We need the body of a slim linear drive that lies on a forearm and pushes two 1.2 mm wires. Origin under its nose, x toward the fingers, so the drive extends to -x; z up from the arm.

A 4 mm lead screw runs along x at z = 9, with a 3 mm journal at the nose. Its nut block, 11 long, 12.6 wide, z = 5.2 to 13, travels 55 mm. A keel under it, 4.4 x 2.4 mm about z = 2.7, hangs on a 0.5 mm web, reaches 5.5 mm ahead and carries the wires, which must not buckle. A 3.6 mm tube receives them at the nose. Behind come a 10 x 4 mm ball bearing, an 8 mm coupling 13.5 long, whose first 2 mm are a nose of 5.2 mm diameter, and a motor plate of 14.2 x 10 x 1.5 mm with a gear motor, 12 wide and 10 high, behind it. Thrust is 50 N, 58 at most, both ways. A lid closes the top; M2 screws go through both into the arm's splint. The nut block also carries an M2.5 spring wiper, 9 mm behind its front face at y = 4.1, which is set with a key from below while the nut is drawn back. It presses on a foil potentiometer under the lid, which ends at x = -73; there its lead leaves on the +y side. Stay within 20 mm wide and 15 high. The screw needs grease at times. 300 a year.

Screw, nut, bearing and motor drop in from above, so the housing is an open trough. I print it in PA12 with that side up, which lays the layers along the thrust. It is 16 mm wide, 14.05 high and 97 long, tapers to 14 mm at the nose, and has side walls of 1.5 mm, which thin to 0.8 mm beside the motor plate and where the taper meets the front of the trough.

The nut block slides between the walls with 0.2 mm play, which also stops it turning. Below, the keel runs in a tunnel whose roof has a 0.9 mm slit: the web passes, a 1.2 mm wire can't. The roof starts 9 mm ahead of the drawn-back keel, with a ramp under its edge to lead the keel in.

The bearing sits in a 10.04 mm seat between two shoulders, each 1.4 mm thick, so push and pull both go into the body. A slot behind holds the motor plate.

Three holes take the screws: one in the nose and two in ears on one side, which keeps the width to 19.6 mm. Two windows in the wall let grease reach the screw.

The model, in CadQuery:

```python
"""Drive housing."""

import cadquery as cq

FIT = 0.25  # play under the nut block, and round and ahead of the screw's journal
EDGE = 0.6
TUBE_D = 3.6
TRAVEL = {"thumb": 34, "index": 55, "middle": 55, "ring": 55}
DRIVE_W = 16
DRIVE_H = 14.05
DRIVE_FLOOR = 1.3
GREASE_PITCH = 9
NOSE = 6
NOSE_W = 14
AXIS_Z = 9
PUSH_Z = 2.7
NOSE_SCREW = (-3, 4.4)
EAR_Y = -8.8
EAR_D = 5.6
JOURNAL_D = 3
NUT_L = 11
NUT_W = 12.6
NUT_LOW = 5.2
NUT_PLAY = 0.2
NUT_END = 0.5
KEEL_W = 4.4
KEEL_H = 2.4
KEEL_AHEAD = 5.5
KEEL_WEB = 0.5
TUNNEL_START, TUNNEL_END, TUNNEL_WALL = KEEL_AHEAD + 9, -8, 1.2  # the wires' tunnel starts this far ahead of the drawn-back nut, and ends at this x
TUNNEL_RAMP_L, TUNNEL_RAMP_H = 2, 0.6  # leads the keel's nose under the roof when the wires pull on it
WIPER_X = -9
WIPER_Y = 4.1
WIPER_D = 2.5
FOIL_X = -12
FOIL_SPARE = 6
BEARING_D = 10
BEARING_W = 4
SHOULDER = 1.5
SEAT_PLAY = 0.1
COUPLING_X = -BEARING_W
SCREW_TIP = -1
DRIVE_END = -22.5
PLATE_X = -19.5
PLATE_T = 1.5
PLATE_W = 14.2
PLATE_H = 10
MOTOR_D = 12
MOTOR_H = 10


def block(x0, x1, y0, y1, z0, z1):
    return (
        cq.Workplane("XY")
        .box(abs(x1 - x0), abs(y1 - y0), abs(z1 - z0), centered=False)
        .translate((min(x0, x1), min(y0, y1), min(z0, z1)))
    )


def nut_home(travel):
    """The nut's front face when it is drawn back."""
    return -NOSE - NUT_END - travel


def bearing_x(travel):
    return nut_home(travel) - NUT_L - NUT_END - SHOULDER


def drive_screws(travel):
    """One in the nose, one in an ear beside the bearing, and one halfway."""
    ear = bearing_x(travel) - BEARING_W / 2
    return [NOSE_SCREW, (ear / 2, EAR_Y), (ear, EAR_Y)]


def trough(x0, x1, d):
    """A seat round the lead screw's axis that is open upward."""
    seat = cq.Workplane("YZ", origin=(x0, 0, AXIS_Z)).circle(d / 2).extrude(x1 - x0)
    return seat.union(block(x0, x1, -d / 2, d / 2, AXIS_Z, DRIVE_H + 1))


def drive_body(travel, end):
    """Tapered toward the nose, with ears along one side."""
    half = [(0, NOSE_W / 2), (-3 * NOSE, DRIVE_W / 2), (bearing_x(travel) + end, DRIVE_W / 2)]
    screws = drive_screws(travel)
    ears = cq.Workplane("XY").pushPoints(screws[1:]).circle(EAR_D / 2).extrude(DRIVE_H)
    webs = (
        cq.Workplane("XY")
        .pushPoints([(x, y + EAR_D / 4) for x, y in screws[1:]])
        .rect(EAR_D, EAR_D / 2)
        .extrude(DRIVE_H)
    )
    holes = cq.Workplane("XY").pushPoints(screws).circle(1.2).extrude(DRIVE_H)
    return (
        cq.Workplane("XY")
        .polyline(half + [(x, -y) for x, y in half[::-1]])
        .close()
        .extrude(DRIVE_H)
        .union(ears)
        .union(webs)
        .cut(holes)
    )


def foil_end(travel):
    return FOIL_X - travel - FOIL_SPARE


def drive_housing(travel):
    """The nut's keel runs on the floor of a tunnel whose slit is narrower than a wire, so that the pushed wires cannot buckle."""
    inner, home, rear = NUT_W / 2 + NUT_PLAY, nut_home(travel), bearing_x(travel)
    back, side, roof, slit = rear + SHOULDER, KEEL_W / 2 + NUT_PLAY, PUSH_Z + KEEL_H / 2 + NUT_PLAY, KEEL_WEB / 2 + NUT_PLAY
    tunnel_x = home + TUNNEL_START

    housing = (
        drive_body(travel, DRIVE_END)
        .cut(block(-NOSE, back, -inner, inner, DRIVE_FLOOR, DRIVE_H))
        .cut(block(rear + COUPLING_X - SHOULDER, rear + PLATE_X, -inner, inner, DRIVE_FLOOR, DRIVE_H))
    )
    for s in (1, -1):
        housing = housing.union(
            block(-NOSE, back, s * side, s * (side + TUNNEL_WALL), DRIVE_FLOOR, NUT_LOW - FIT)
        ).union(block(TUNNEL_END, tunnel_x, s * slit, s * side, roof, NUT_LOW - FIT))
    housing = housing.cut(block(0, -NOSE, -side, side, DRIVE_FLOOR, roof))

    # lead-in to the slit
    housing = housing.cut(
        cq.Workplane("XY", origin=(tunnel_x, 0, roof))
        .transformed(rotate=(0, 0, 45))
        .rect(2 * slit + EDGE, 2 * slit + EDGE)
        .extrude(NUT_LOW)
    )
    # lead-in under the roof
    housing = housing.cut(
        cq.Workplane("XZ", origin=(tunnel_x, 0, roof))
        .polyline([(0, 0), (TUNNEL_RAMP_L, 0), (0, TUNNEL_RAMP_H)])
        .close()
        .extrude(side, both=True)
    )

    housing = (
        housing.cut(trough(-NOSE, SCREW_TIP + FIT, JOURNAL_D + FIT))
        .cut(trough(rear + COUPLING_X - SHOULDER, rear + SHOULDER, BEARING_D - 2.4))
        .cut(trough(rear + COUPLING_X - SEAT_PLAY, rear + SEAT_PLAY, BEARING_D + 0.04))
        .cut(block(rear + DRIVE_END, rear + PLATE_X, -MOTOR_D / 2 - 0.2, MOTOR_D / 2 + 0.2, AXIS_Z - MOTOR_H / 2 - 0.2, DRIVE_H))
        .cut(block(rear + PLATE_X + 0.1, rear + PLATE_X - PLATE_T - 0.1, -PLATE_W / 2 - 0.1, PLATE_W / 2 + 0.1, AXIS_Z - PLATE_H / 2 - 0.05, DRIVE_H))
    )

    housing = housing.cut(
        cq.Workplane("YZ", origin=(0, 0, PUSH_Z)).circle((TUBE_D + NUT_PLAY) / 2).extrude(TUNNEL_END + EDGE)
    )
    # the wiper is set through the floor
    housing = housing.cut(
        cq.Workplane("XY", origin=(home + WIPER_X, WIPER_Y, 0)).circle(WIPER_D / 2).extrude(NUT_LOW)
    )
    # for the potentiometer's lead
    housing = housing.cut(block(foil_end(travel), foil_end(travel) + 3, 0, DRIVE_W, DRIVE_H - 1.2, DRIVE_H))

    # lead-in to the bearing's seat
    housing = housing.cut(
        cq.Workplane("YZ", origin=(rear + COUPLING_X - SEAT_PLAY, 0, DRIVE_H))
        .polyline([(-BEARING_D / 2, -0.8), (BEARING_D / 2, -0.8), (BEARING_D / 2 + 0.6, 0), (-BEARING_D / 2 - 0.6, 0)])
        .close()
        .extrude(BEARING_W + 2 * SEAT_PLAY)
    )
    # windows through which the screw is greased
    return housing.cut(
        cq.Workplane("XZ", origin=(home + GREASE_PITCH, -inner, AXIS_Z))
        .rarray(GREASE_PITCH, 1, 2, 1)
        .slot2D(6, 2.5)
        .extrude(2)
    )


result = drive_housing(TRAVEL["ring"])
```
